This servo gear turns on a 1.2 mm steel pin that stands on a fixed post, and the post is in its way: from the gear's lower face, a bridge 5.6 mm across reaches up to 1.55 mm and the 3.8 mm post to 4.05 mm, where the gear must rest. An 11-tooth pinion (module 0.25, 20°, shift +0.5), 7.2 mm away, drives it between −0.3 and 1.7 mm, and on that same axis it drives a 28-tooth wheel (module 0.4, 22.5°, shift −0.25) from 6.9 to 9.9 mm. Between the two, a neighbour leaves a radius of 4.3 mm free. Stall puts 9.4 N on the driven teeth and 32 N on the driving ones, at up to 1,000 rpm otherwise; it runs greased, and the yearly need is 20,000.

The driven teeth lie below the bearing face and around the post, so the gear becomes a bell: a wheel at the rim, a roof above the post, and a pinion on top. Glass-filled nylon, moulded, gives that shape in one piece; the core forms the inside.

The centres give 46 teeth below and 8 above. The wheel's face is 1.5 mm. The bell is 6.1 mm wide inside, 0.25 mm clear of the bridge all round, and 7.7 mm outside, which makes a 0.8 mm wall and stays within the free radius. It ends at 6.6 mm, 0.3 mm under the large wheel.

A hub 3 mm across reaches down from the roof to the post's top. With it the bore is 5.85 mm long, almost five pin diameters, and that keeps the low wheel from tilting. The bore is 1.23 mm, with 0.3 mm chamfers at both ends. The pinion's root has 0.6 mm of nylon around the bore, with a shift of +0.25 to thicken its teeth.

CAD program (build123d, mm):

```python
"""Second gear. A bell that reaches down round the bridge to the first gear's pinion."""

import math
from collections import namedtuple
from build123d import *

DRAFT = 0.6
DECK_Z = 18
RIB = 0.9
INNER_R = 0.3
LEAD_IN = 0.3
RUN_PLAY = 0.03
Mesh = namedtuple("Mesh", "module pinion wheel centres face angle shift backlash")  # shift: the pinion's, in modules
MESH_1 = Mesh(0.3, 7, 41, 7.2, 0.8, 25, 0.35, 0.05)  # motor to first gear
MESH_2 = Mesh(0.25, 11, 46, 7.2, 1.5, 20, 0.5, 0.03)  # first to second
MESH_3 = Mesh(0.4, 8, 28, 7.2, 3, 22.5, 0.25, 0.02)  # second to third
MESH_4 = Mesh(0.55, 8, 25, 9.2, 4.8, 22.5, 0.25, 0.02)  # third to output
ROOT_GAP = 0.07
TIP_GAP = 0.15
GEAR_GAP = 0.3
FIRST_Z = DECK_Z + TIP_GAP
SECOND_Z = FIRST_Z + MESH_1.face + GEAR_GAP
THIRD_Z = OUTPUT_Z = SECOND_Z + MESH_2.face + GEAR_GAP
THIRD_WHEEL_Z = OUTPUT_Z + MESH_4.face + GEAR_GAP
GEARS_TOP_Z = THIRD_WHEEL_Z + MESH_3.face
PIN_D = 1.2
BELL_BORE, BELL_D, BELL_TOP = 6.1, 7.7, 0.9  # the second gear's bell
POST_Z = 23.3
UP = (Align.CENTER, Align.CENTER, Align.MIN)


def level(z, x=0, y=0):
    return Plane(origin=(x, y, z))


def lean(height, angle=DRAFT):
    """How far a wall with that draft moves in over that height."""
    return height * math.tan(math.radians(angle))


def polar(r, degrees):
    return r * math.cos(math.radians(degrees)), r * math.sin(math.radians(degrees))


def edges_at(part, z):
    return [e for e in part.edges() if all(abs((e @ t).Z - z) < 1e-3 for t in (0, 0.5, 1))]


def rims(part, z, d):
    """The round edges of about that diameter at that height."""
    return [e for e in edges_at(part, z) if e.geom_type == GeomType.CIRCLE and abs(2 * e.radius - d) < 0.2]


def involute(angle):
    return math.tan(angle) - angle


def tip_d(module, teeth, shift):
    return module * (teeth + 2 + 2 * shift)


def gear_outline(mesh, teeth, shift, backlash, first):
    """Involute teeth; each root is one arc, tangent to both flanks. One tooth points to the angle `first`."""
    module, alpha = mesh.module, math.radians(mesh.angle)
    base = module * teeth / 2 * math.cos(alpha)
    tip = tip_d(module, teeth, shift) / 2
    root = tip - 2 * module - ROOT_GAP

    def pressure(r):
        return math.acos(min(base / r, 1))

    def half(r):
        """Half a tooth's angle at that radius."""
        at_pitch = (math.pi / 2 + 2 * shift * math.tan(alpha) - backlash / module) / teeth
        return at_pitch + involute(alpha) - involute(pressure(r))

    foot = root  # rises to where the root's arc meets the flank
    for _ in range(20):
        gap = math.pi / teeth - half(foot)
        foot += root - foot * (math.cos(pressure(foot)) - math.sin(gap)) / math.cos(gap + pressure(foot))
    flank = [(r, math.degrees(half(r))) for r in (foot + (tip - foot) * k / 8 for k in range(9))]
    step, at_foot, at_tip, edges = 360 / teeth, flank[0][1], flank[-1][1], []
    for a in (first + k * step for k in range(teeth)):
        edges += [Edge.make_spline([Vector(polar(r, a + side * angle)) for r, angle in flank]) for side in (-1, 1)]
        edges.append(Edge.make_three_point_arc(*[polar(tip, a + side * at_tip) for side in (-1, 0, 1)]))
        edges.append(Edge.make_three_point_arc(polar(foot, a + at_foot), polar(root, a + step / 2), polar(foot, a + step - at_foot)))
    return Face(Wire(edges))


def pinion_outline(mesh, toward):
    """A tooth points toward the wheel."""
    return gear_outline(mesh, mesh.pinion, mesh.shift, 0, toward)


def wheel_shift(mesh):
    """What makes up the centre distance."""
    alpha, teeth = math.radians(mesh.angle), (mesh.pinion + mesh.wheel) / 2
    working = math.acos(mesh.module * teeth * math.cos(alpha) / mesh.centres)
    return teeth * (involute(working) - involute(alpha)) / math.tan(alpha) - mesh.shift


def wheel_outline(mesh, toward):
    """A gap points toward the pinion; the wheel carries the backlash."""
    return gear_outline(mesh, mesh.wheel, wheel_shift(mesh), mesh.backlash, toward + 180 / mesh.wheel)


top, hub = THIRD_WHEEL_Z - GEAR_GAP - SECOND_Z, POST_Z - SECOND_Z
with BuildPart() as gear:
    extrude(wheel_outline(MESH_2, 0), MESH_2.face, dir=(0, 0, 1))
    Cone(BELL_D / 2 + lean(MESH_2.face), BELL_D / 2 - lean(top - MESH_2.face), top, align=UP)
    Cone(BELL_BORE / 2, BELL_BORE / 2 - lean(top - BELL_TOP), top - BELL_TOP, align=UP, mode=Mode.SUBTRACT)
    with Locations((0, 0, hub)):
        Cylinder(PIN_D / 2 + RIB, top - hub, align=UP)
    fillet(edges_at(gear, top - BELL_TOP) + edges_at(gear, top), INNER_R)
    fillet(rims(gear, MESH_2.face, BELL_D), TIP_GAP)
    extrude(level(top) * pinion_outline(MESH_3, 0), GEAR_GAP + MESH_3.face, dir=(0, 0, 1))
    Hole((PIN_D + RUN_PLAY) / 2)
    chamfer(rims(gear, hub, PIN_D) + rims(gear, GEARS_TOP_Z - SECOND_Z, PIN_D), LEAD_IN)

result = gear.part
```
